Six arms spread like spokes over a knitting machine and carry its yarn feeders. Radii count from the centre.

Each arm lies on a flat ring between radii 700 and 760, and on a hub disc of radius 120; a 38 mm stem rises through the hub. Both are welded to it. At radius 730 an M16 screw or stud from above holds every second arm to a post.

Round hangers stand upright under the arm, each drawn up by an M10 thread from above:

| Radius | Weight carried |
|---|---|
| 952.5 | 80 N |
| 1,167.5 | 150 N |
| 1,337.5 | 250 N |

Allow also for a fitter who pulls down with 500 N at the outermost hanger. The feeder ring there has an outer radius of 1,360; end flush with it. Dry, with lint. 720 a year.

The arm is a cantilever beyond the ring, and its weakest place is the hole for the M16 screw. Bending there is 80 × 0.2225 + 150 × 0.4375 + 250 × 0.6075 + 500 × 0.6075 = 539 N m.

I take solid square bar of 40 mm in S235. Past the 17.5 mm hole, 22.5 mm of width remains: 22.5 × 40² / 6 = 6,000 mm³, or 90 MPa. A 30 mm bar would come to 287 MPa, over yield.

Solid bar also lets the M10 screws clamp hard without crushing a wall. It needs only a saw and a drill: 1,310 mm long, with three 11 mm holes and the larger one, all straight down. I drill every arm alike, so that any of them fits over a post.

The inner end stops at radius 50. There six arms still clear each other and the stem, and 70 mm rests on the hub.

The part in OpenSCAD (millimetres):

```openscad
// Crown arm.

$fn = 96;

POST_R = 730;
ARM = 40;
ARM_ROOT = 50;
RING_T = 10;
HANGER_D = 25;
// outer radius, height of the middle
LOWER_RING = [975, 1880];
UPPER_RING = [1190, 1986];
ELASTANE_RING = [1360, 2030];

eps = 0.01;

function hanger_r(ring) = ring[0] - RING_T - HANGER_D / 2;

module hole(x, d) {
    translate([x, 0, -eps])
        cylinder(d = d, h = ARM + 2 * eps);
}

module crown_arm_holes() {
    for (ring = [LOWER_RING, UPPER_RING, ELASTANE_RING])
        hole(hanger_r(ring), 11);
    hole(POST_R, 17.5);
}

difference() {
    translate([ARM_ROOT, -ARM / 2, 0])
        cube([ELASTANE_RING[0] - ARM_ROOT, ARM, ARM]);
    crown_arm_holes();
}
```
